Design the finger for an underwater gripper. Three identical ones go on each: two side by side above, and one below that passes between them. That makes 75 a year.

Datum: the gripper's axis, at the jaws' pivots; each pivot lies 17 mm off the axis. A finger is held between two steel levers, 12 mm wide, that run out from the pivot parallel to the axis and end at 50 mm. M3 screws go through at 17, 31 and 45 mm, on the pivot's level. Between the levers there is exactly 12 mm. Nothing may come nearer than 8 mm to the pivots' plane, or beyond 130 mm.

Each jaw swings out 32°, and the tips must then stand at least 80 mm apart. Shut, they should enclose an object, and also hold thin line or net; the jaws can close 2° past shut. The tip bears up to 105 N. It should not scratch painted hulls.

Thin line slips out of jaws that merely meet, so these fingers pass each other. The tip hooks 22.4 mm across the axis and closes round an object; opened by 32°, the hooked tips stand about 90 mm apart.

Acetal is kind to paint and hardly swells in water. It is routed from sheet planed to 12 mm, because extruded sheet comes some tenths thicker than its nominal size and would not go between the levers. The shape is deep at the root, where three 3.4 mm holes take the screws, and slims to 11 mm beyond the levers. There 105 N at the tip, 61 mm away, gives 6.4 N m and, on the 9.75 mm that the teeth leave, about 36 MPa, roughly half of acetal's strength. But the toothed edge is the one in tension, and the roots of the teeth raise the stress there by about half, to some 54 MPa. That is four fifths of the strength: the finger holds, with little to spare.

For grip, a row of ten 3.5 mm holes is drilled along the inner edge at a pitch of 5. The edge cuts them open, which leaves teeth 1.25 mm deep without a special cutter. The long edges are rounded by 2 mm.

The model, in build123d:

```python
"""Finger."""

from build123d import *

CLEARANCE = {2: 2.4, 2.9: 3.3, 3: 3.4, 4: 4.5, 5: 5.5}  # ISO 273, medium
YELLOW_T = 12
FINGER_EDGE = 2
PIVOT = 17
FINGER_SCREWS = (17, 31, 45)
FINGER = [(9, 0.5, "R4"), (107, 0.5, "R14"), (117.5, -23, "R2.5"), (125, -20.5, "R2.5"), (120, -1, "R20"), (105, 11, "R25"),
          (61, 11.5, "R15"), (50, 22.5, "R4"), (9, 22.5, "R3")]
TEETH, TOOTH_FROM, TOOTH_PITCH, TOOTH_D = 10, 50, 5, 3.5


def spot(at, way, across=None):
    return Plane(origin=at, x_dir=across, z_dir=way).location


def on_face(z, way, points):
    return [spot((x, y, z), (0, 0, way), (1, 0, 0)) for x, y in points]


FINGER_POINTS = [(x, PIVOT) for x in FINGER_SCREWS]


def corner_treated(sketch, points):
    """Rounds ("R4") or chamfers ("C1") the corners that say so."""
    for x, y, how in (p for p in points if len(p) > 2):
        corner = sketch.vertices().sort_by_distance((x, y, 0))[0]
        (fillet if how[0] == "R" else chamfer)(corner, float(how[1:]))


def outline(points, plane=Plane.XY):
    with BuildSketch(plane) as shape:
        Polygon(*[p[:2] for p in points], align=None)
        corner_treated(shape, points)
    return shape.sketch


def drilled(spots, d, depth):
    with Locations(*spots):
        Cylinder(d / 2, depth, align=(Align.CENTER, Align.CENTER, Align.MAX), mode=Mode.SUBTRACT)


def sheet(part, shape, thickness, edge=0):
    """A plate about Z = 0, its edges rounded on both faces."""
    extrude(shape, thickness / 2, dir=(0, 0, 1), both=True)
    if edge:
        fillet(part.edges().filter_by(Plane.XY), edge)


TOOTH_POINTS = [(TOOTH_FROM + i * TOOTH_PITCH, 0) for i in range(TEETH)]

with BuildPart() as finger:
    sheet(finger, outline(FINGER), YELLOW_T, FINGER_EDGE)
    drilled(on_face(YELLOW_T / 2, 1, TOOTH_POINTS), TOOTH_D, YELLOW_T)
    drilled(on_face(YELLOW_T / 2, 1, FINGER_POINTS), CLEARANCE[3], YELLOW_T)

result = finger.part
```
